In a dancing toy, a turning eccentric has to raise and lower a pin that swings an arm. This part links them. Heights are from the eccentric wheel's axis, depths from the gearbox's rear plate.
- Eccentric: 13.4 mm across, 4.5 mm throw, 45 rpm.
- Guide rails on the plate, 16.3 mm apart, from 14 to 30 mm height.
- A leg link moves in front of the eccentric's rear end, from 3.1 mm depth on.
- The arm's pin is 4 mm thick and lies crosswise, from 0.7 mm beside the wheel's axis outward. It must travel from 18.1 to 27.1 mm height, and on its arc moves between 17.7 and 20.3 mm depth.
- The front plate's rim is at 22.9 mm depth. A rib on that plate reaches back to 3.05 mm depth and keeps the slider in its layer; it stands 6.2 to 9.6 mm beside the wheel's axis, toward the toy's middle, at 16.7 to 18.5 mm height.
- The eccentric's wheel is 26 mm across its teeth, which lie at 7.8 to 11.3 mm depth.
- A forced arm may load the pin with 21 N, by estimate.
- One piece for left and right arms; greased; 400,000 a year.

The pin has to travel 9 mm, exactly twice the throw, so a plain up-and-down slider does it with no lever between. A yoke turns the eccentric's circle into that motion. Its opening is 13.5 mm high, 0.1 mm over the eccentric, and 23.1 mm wide, where the sideways travel needs 22.4.

The yoke plate is only 2.5 mm thick, to pass behind the leg link. Its stem is 16 mm wide and runs between the rails with 0.15 mm on each side. From it a fork reaches forward, centred 22.6 mm above the yoke, and stops 0.8 mm short of the front plate's rim. The fork is 11 mm wide and symmetrical, so either arm's pin can enter it. It passes the front plate's rib by 0.7 mm and, at its lowest, the wheel's teeth by 1.3 mm. The rib overlaps the stem's edge by 1.8 mm, with 0.25 mm of play in depth.

With 21 N acting 5.6 mm above the slot's floor, and the load spread at 45 degrees, each 1.6 mm prong sees about 26 MPa. Acetal bears that and slides well. Two pockets from behind core out the fork's root, so it doesn't sink in the mould.

The model, in CadQuery:

```python
"""Arm slider. X sideways, Y up, Z forward. The origin is in the middle of the yoke's opening in X and Y, and 5.3 mm in front of the gearbox's rear plate in Z; the fork at the top holds the arm's pin."""

import math
import cadquery as cq

RIB_DRAFT = 0.8
SLIDER_Z = -5
SLIDER_T = 2.5
THROW = 4.5
ECCENTRIC_R = 6.7
LEVER_PIN_D = 4
SLIDER_W, FORK_W, FORK_Y, FORK_Z = 16, 11, 22.6, 16.8


def tan(degrees):
    return math.tan(math.radians(degrees))


def prism(x, width, height, z0, z1, draft):
    """A rectangle centred on (x, FORK_Y), drawn from z0 to z1, narrowing by the draft; it has its drawn size at z0."""
    less = 2 * tan(draft) * (z1 - z0)
    return (
        cq.Workplane("XY", origin=(x, FORK_Y, z0))
        .rect(width, height)
        .workplane(offset=z1 - z0)
        .rect(width - less, height - less)
        .loft(ruled=True)
    )


gap, prong, top = LEVER_PIN_D + 0.25, 1.7, SLIDER_Z + SLIDER_T
half = gap / 2 + prong
travel = 2 * THROW + 0.6
outer, inner = 2 * ECCENTRIC_R + 4.4, 2 * ECCENTRIC_R + 0.1

base = cq.Workplane("XY", origin=(0, 0, SLIDER_Z))
slider = (
    base.slot2D(travel + outer, outer)
    .extrude(SLIDER_T)
    .union(base.center(0, (FORK_Y + half) / 2).rect(SLIDER_W, FORK_Y + half).extrude(SLIDER_T))
    .cut(base.slot2D(travel + inner, inner).extrude(SLIDER_T))
)
slider = slider.newObject(slider.faces(">Z").val().innerWires()[0].Edges()).chamfer(0.4)
slider = slider.union(prism(0, FORK_W, 2 * half, top, FORK_Z, RIB_DRAFT))

mouth = [(gap / 2 - 0.08, 9.4), (gap / 2 + 0.04, FORK_Z - 0.6), (gap / 2 + 0.6, FORK_Z + 0.1)]
slider = slider.cut(
    cq.Workplane("YZ")
    .polyline([(FORK_Y + y, z) for y, z in mouth] + [(FORK_Y - y, z) for y, z in reversed(mouth)])
    .close()
    .extrude(FORK_W, both=True)
)

x0, x1 = 0.8, FORK_W / 2 - 1.6
for way in (1, -1):
    slider = slider.cut(prism(way * (x0 + x1) / 2, x1 - x0, 4, SLIDER_Z - 1, 7.8, RIB_DRAFT))

result = slider
```
